This is the grip that raises and lowers the condenser under a microscope's stage. It goes over an aluminium hub on the drive shaft: 22.5 mm across and 9 mm long, with a radial M3 thread halfway along. A set screw goes in there after the grip is on.

The hub's inner end is 1.5 mm from the side of the bracket. With the stage at its lowest, the top of the base is 23.5 mm below the shaft's axis, and a fingertip must still get in between.

Turning takes about 55 N mm. Expect finger grease, ethanol wipes and 5 to 40 °C. Our run is 4,000 a year, and the outer end is in plain view.

Finger room fixes the diameter. At 28 mm across, 9.5 mm remains above the base, enough for a fingertip, and 55 N mm needs only 55 / 14 = 4 N at the rim. Fifty shallow flutes give grip with greasy fingers.

At 4,000 a year an ABS moulding is the cheap way to get flutes and a clean visible end in one shot. It is a cup with walls of about 2.2 to 2.6 mm, even enough to cool without sink marks. Outside and inside both narrow towards the closed end, so it leaves the tool freely.

The cavity tapers from 22.9 to 22.6 mm and is 9.5 mm deep. It slips over the hub with a thin gap for glue, and the metal carries the load to the shaft. One 3.1 mm hole through the wall, drilled after moulding, lets the set screw reach its thread.

The part in CadQuery (millimetres):

```python
"""Condenser knob."""

from math import cos, radians, sin
import cadquery as cq


def polar(r, angle, *z):
    return (r * cos(radians(angle)), r * sin(radians(angle)), *z)


def flutes(count, d0, z0, d1, z1, depth, width):
    """A ring of V grooves for a grip."""
    outline = cq.Wire.makePolygon(
        [
            cq.Vector(d0 / 2 - depth, 0, z0),
            cq.Vector(d0 / 2 + depth / 5, 0.6 * width, z0),
            cq.Vector(d0 / 2 + depth / 5, -0.6 * width, z0),
        ],
        close=True,
    )
    groove = cq.Solid.extrudeLinear(outline, [], cq.Vector((d1 - d0) / 2, 0, z1 - z0))
    return (
        cq.Workplane("XY")
        .polarArray(0, 0, 360, count)
        .eachpoint(lambda loc: groove.moved(loc), combine=False)
    )


def condenser_knob_moulding():
    outline = [(0, 9.5), (22.6, 9.5), (22.9, 0), (28, 0), (27, 12.5), (22, 12.5), (21, 11.7), (0, 11.7)]
    return (
        cq.Workplane("XZ")
        .polyline([(d / 2, z) for d, z in outline])
        .close()
        .revolve(360, (0, 0, 0), (0, 1, 0))
        # inner corner of the recess, 22.6 across
        .edges(cq.selectors.RadiusNthSelector(2))
        .fillet(0.6)
        # top of the grip, 27 across
        .edges(cq.selectors.RadiusNthSelector(-2))
        .fillet(1)
        .cut(flutes(50, 28, 0, 27, 12.5, 0.3, 1))
    )


# radial hole through the skirt, 4 deep
lift_knob_hole = (
    cq.Workplane(cq.Plane(origin=polar(14, 234, 4.5), normal=polar(-1, 234, 0)))
    .workplane(offset=-1)
    .circle(3.1 / 2)
    .extrude(1 + 4)
)

result = condenser_knob_moulding().cut(lift_knob_hole)
```
